- Housing of a pan and tilt head, between a floor plate and a lid; sealed, outdoors.
- Datum: pan axis, z 0 on the floor plate, x forward, y left.
- Floor plate: M3 screws from below at x -40 and 20, y ±58.5.
- Lid: a 1.5 mm gasket squeezed to 1.2, with the lid's underside at z 89. It needs support in the middle of front and back too.
- Tilt bearings: one carrier each side on the axis x 0, z 52; a 31.96 mm spigot, 6 long, with an O-ring, and a 52 mm flange, 6 thick, seated at y ±61.5; three M3 on a 42 mm circle, one straight above the axis.
- Two 4 mm stop pins on the left, at radius 21 from the tilt axis, 28 and 92 degrees forward of upright. Each takes 190 N at about y 45, from a pin in the wheel on the tilt shaft.
- Motors inside reach x -51.2, y 54.2 and y -50; they and their brackets leave the back wall free from y -24 to 11. A circuit board at z 70 reaches x -50 and y -52. Camera housings turn outside y ±69.
- 100 a year.

The walls are upright and the plan is the same at every height, so the shell is a length of extruded 6063-T6, sawn and faced to 87.8 mm. That leaves the gasket its 1.2 mm under the lid.

Each side has its own thickness. Front and back are 3 mm. The cheeks are 7 mm, from y 55 to 62: just outside the motors, and thick enough for the bearing seats, the stop pins and M3 threads in their ends. In the middle of front and back the profile swells into a screw port, so the lid is held at six points and the gasket stays evenly pressed.

Both 32 mm seats are bored in line, so the tilt shaft doesn't bind. Spot faces 53 mm across and 0.5 deep give the flanges a true seat. A lead-in of 18 degrees, 1.6 long, lets the O-rings enter without being cut. The three M3 holes in each cheek and the two for the stop pins go right through it outside the O-ring, so the screws go in with thread locker and the pins are a press fit, which keeps the water out.

The part in FreeCAD (millimetres):

```python
"""Post shell. Cut from an extrusion; it stands metal to metal on the floor plate, bedded in flange sealant. The brief's z 0, on the floor plate, is z 802 here."""

import math
import FreeCAD as App
import Part
from FreeCAD import Vector

POST_Z, POST_HALF, POST_X, POST_SIDE = (796, 802, 891, 895), 62, (-57, 30, 47), 7  # x: back, front corner, front
POST_BOLTS = [(x, s * (POST_HALF - POST_SIDE / 2)) for x in (-40, 20) for s in (1, -1)]
POST_PORTS, PORT_D, LID_GASKET = [(POST_X[0] + POST_SIDE / 2, 0), (POST_X[2] - POST_SIDE / 2, 0)], 6, (1.5, 1.2)  # the lid's screws in back and front; its gasket, free and squeezed
TILT_Z = 854
BOSS_SEAT = 32
BOSS_PCD = 42
TILT_FACE = POST_HALF - 0.5
RING_LEAD = (1.6, 18)  # length and angle of the lead-in for each boss's O-ring, ISO 3601-2
TILT_STOPS, TILT_PIN, WHEEL_PIN_AT, CHEEK_PIN_R = (-12, 32), 4, (19, 70), 21  # the wheel's pin (radius, degrees from upright) swings between two in the cheek

PITCH = {2: 0.4, 3: 0.5, 4: 0.7, 5: 0.8, 6: 1.0}
CORE = {2: 1.6, 3: 2.5, 4: 3.3, 5: 4.2, 6: 5.0}
DOWEL = 0.03  # a dowel's hole is reamed so much under


def bore(places, d, depth):
    """Holes that go down from their places, each a point and the axis out of the face."""
    return [Part.makeCylinder(d / 2, depth, point, axis * -1) for point, axis in places]


def tapped(places, d, depth, blind=True):
    holes = bore(places, d, depth)
    if blind:
        holes += bore(places, CORE[d], depth + 3 * PITCH[d])
    return holes


def on_boss(s, r, angle):
    """The place on a cheek at a radius and an angle (from +x towards +z) about the tilt axis."""
    a = math.radians(angle)
    return Vector(r * math.cos(a), s * TILT_FACE, TILT_Z + r * math.sin(a)), Vector(0, s, 0)


BOSS_BOLTS = [on_boss(s, BOSS_PCD / 2, angle) for s in (1, -1) for angle in (90, 210, 330)]
TILT_BOSSES = [on_boss(s, 0, 0) for s in (1, -1)]
PIN_MEETS = math.degrees(math.acos((WHEEL_PIN_AT[0] ** 2 + CHEEK_PIN_R ** 2 - TILT_PIN ** 2) / (2 * WHEEL_PIN_AT[0] * CHEEK_PIN_R)))
CHEEK_PINS = [on_boss(1, CHEEK_PIN_R, 90 - (WHEEL_PIN_AT[1] - stop + s * PIN_MEETS)) for stop, s in zip(TILT_STOPS, (1, -1))]


def post_outline(z, inset=0.0):
    """Plan of the post: a bowed front, thick cheeks."""
    back, corner, front = POST_X
    bow = (POST_HALF ** 2 + (front - corner) ** 2) / (2 * (front - corner))  # radius of the front
    middle = front - bow
    # centres of the corners' fillets, radius 8
    y = POST_HALF - 8
    x0 = back + 8
    x1 = middle + math.sqrt((bow - 8) ** 2 - y ** 2)
    r = 8 - inset
    a = math.atan2(y, x1 - middle)  # where the fillets meet the bow

    def arc(cx, cy, radius, start, end):
        return Part.ArcOfCircle(Part.Circle(Vector(cx, cy, z), Vector(0, 0, 1), radius), start, end)

    curves = [
        Part.LineSegment(Vector(x0, -y - r, z), Vector(x1, -y - r, z)),
        arc(x1, -y, r, -math.pi / 2, -a),
        arc(middle, 0, bow - inset, -a, a),
        arc(x1, y, r, a, math.pi / 2),
        Part.LineSegment(Vector(x1, y + r, z), Vector(x0, y + r, z)),
        arc(x0, y, r, math.pi / 2, math.pi),
        Part.LineSegment(Vector(x0 - r, y, z), Vector(x0 - r, -y, z)),
        arc(x0, -y, r, math.pi, 3 * math.pi / 2),
    ]
    return Part.Face(Part.Wire([c.toShape() for c in curves]))


POST_ENDS, POST_LID_BOLTS = (POST_Z[1], POST_Z[2] - LID_GASKET[1]), POST_BOLTS + POST_PORTS


def post_section():
    """The wall, with a screw port in the middle of back and front."""
    z, height = POST_ENDS[0], POST_ENDS[1] - POST_ENDS[0]
    up = Vector(0, 0, height)
    inside = POST_HALF - POST_SIDE
    room = post_outline(z, 3).extrude(up)
    room = room.common(Part.makeBox(200, 2 * inside, height, Vector(-100, -inside, z)))
    for x, y in POST_PORTS:
        port = Part.makeBox(PORT_D, PORT_D + 2, height, Vector(x - PORT_D / 2, y - PORT_D / 2 - 1, z))
        port = port.makeFillet(2, [e for e in port.Edges if e.BoundBox.ZLength > height / 2])
        room = room.cut(port)
    return post_outline(z).extrude(up).cut(room)


lead, angle = RING_LEAD
post = post_section()
holes = bore([(point + axis, axis) for point, axis in TILT_BOSSES], 53, 1)
holes += bore(TILT_BOSSES, BOSS_SEAT, POST_SIDE)
for point, axis in TILT_BOSSES:
    holes.append(Part.makeCone(BOSS_SEAT / 2 + lead * math.tan(math.radians(angle)), BOSS_SEAT / 2, lead, point, axis * -1))
holes += bore(CHEEK_PINS, TILT_PIN - DOWEL, POST_SIDE)
holes += tapped(BOSS_BOLTS, 3, POST_SIDE, blind=False)
holes += tapped([(Vector(x, y, z), Vector(0, 0, way)) for bolts, z, way in zip((POST_BOLTS, POST_LID_BOLTS), POST_ENDS, (-1, 1)) for x, y in bolts], 3, 8)
for hole in holes:
    post = post.cut(hole)

result = post.removeSplitter()
Part.show(result)
```
